A loader's arm swings on a vertical pin held by two supports on a lifting carriage. This is the upper support.

Datum: the pin's axis, and the support's underside.

- The pin's head is 114.97 mm in diameter and must be held without play. The lower support carries the weight.
- The carriage's steel front plate lies 154.6 mm behind the axis and is 374 mm wide.
- Two ribs, 15.88 mm thick, stand on that plate 70 mm to each side of the axis. They meet the support from below and above.
- Load: 41 kN horizontally, away from the plate, in any direction within 63 degrees of straight ahead.
- The arm turns 12 mm below the underside. A cover leaves 190 mm to each side and 180 mm ahead.
- The pin's two seats must be in line once the carriage is complete.
- Yearly need: 60.

41 kN pulls the pin away from the carriage, so the support is a flat plate loaded mainly in its own plane. I cut it by plasma from 25.4 mm S235 and weld it to the front plate and the ribs. The plasma cuts the bore to 109 mm, which leaves 3 mm a side for finishing. The 6.6 mm holes are drilled, since they are too small for plasma in plate this thick.

It is 300 mm wide at the weld and tapers towards a rounded nose 85 mm ahead of the axis. That leaves 27.5 mm of steel in front of the 115 mm bore and about 39 mm at each side. With the pull straight ahead, the two sides carry 41,000 / (2 x 39.5 x 25.4) = 20 MPa. The pin presses on its seat with 14 MPa.

Welding would pull a finished bore out of line, so the seat is bored and then ground together with the lower one on the complete carriage. A plain 115 mm bore would leave the pin 0.03 mm of play, so the seat is ground to the pin's measured head, from 0 to 0.02 mm under. The pin is chilled by 40 degrees to go in, which shrinks its head by 0.05 mm. The model shows the finished seat at 114.96 mm, the middle of that range for a head of 114.97 mm. The plasma's cutting file takes the 109 mm bore instead. Two 6.6 mm holes near the back edge hold the welded carriage on the mill. The underside stays flat, since the arm passes 12 mm below it.

The model, in CadQuery:

```python
"""Upper bracket."""

import cadquery as cq

T25 = 25.4
CLEAR = {4: 4.5, 5: 5.5, 6: 6.6, 8: 9, 10: 11, 12: 13.5, 14: 15.5, 16: 17.5}  # ISO 273 clearance holes
SWING_Y = -400
WEB_Y = -134
RAIL_PAD = 20
RAIL_SEAT = WEB_Y - RAIL_PAD
BLOCK_HIGH = 70
BLOCK_SEAT = 4
CARRIAGE_BACK = RAIL_SEAT - BLOCK_HIGH + BLOCK_SEAT
CARRIAGE_FACE = CARRIAGE_BACK - T25
BRACKET_NOSE = 85
BRACKET_X = 150
PIVOT_HEAD = 115
PIVOT_SEAT = PIVOT_HEAD - 0.04  # the pin's head is 0.03 under; the seat is ground 0 to 0.02 under the measured head

BRACKET_BACK = CARRIAGE_FACE - SWING_Y
TOOLING_HOLES = [(-108, 105), (108, 105)]  # they hold the welded carriage on the mill; both seats are then ground in line

bracket = (
    cq.Workplane("XY")
    .polyline([
        (-BRACKET_X, BRACKET_BACK),
        (-BRACKET_NOSE + 10, -BRACKET_NOSE),
        (BRACKET_NOSE - 10, -BRACKET_NOSE),
        (BRACKET_X, BRACKET_BACK),
    ])
    .close()
    .extrude(T25)
    .edges("|Z").edges("<Y").fillet(70)
    .faces(">Z").workplane(origin=(0, 0, 0))
    .hole(PIVOT_SEAT)  # as finished on the welded carriage; the plasma cuts it to 109
    .pushPoints(TOOLING_HOLES)
    .hole(CLEAR[6])
)

result = bracket
```
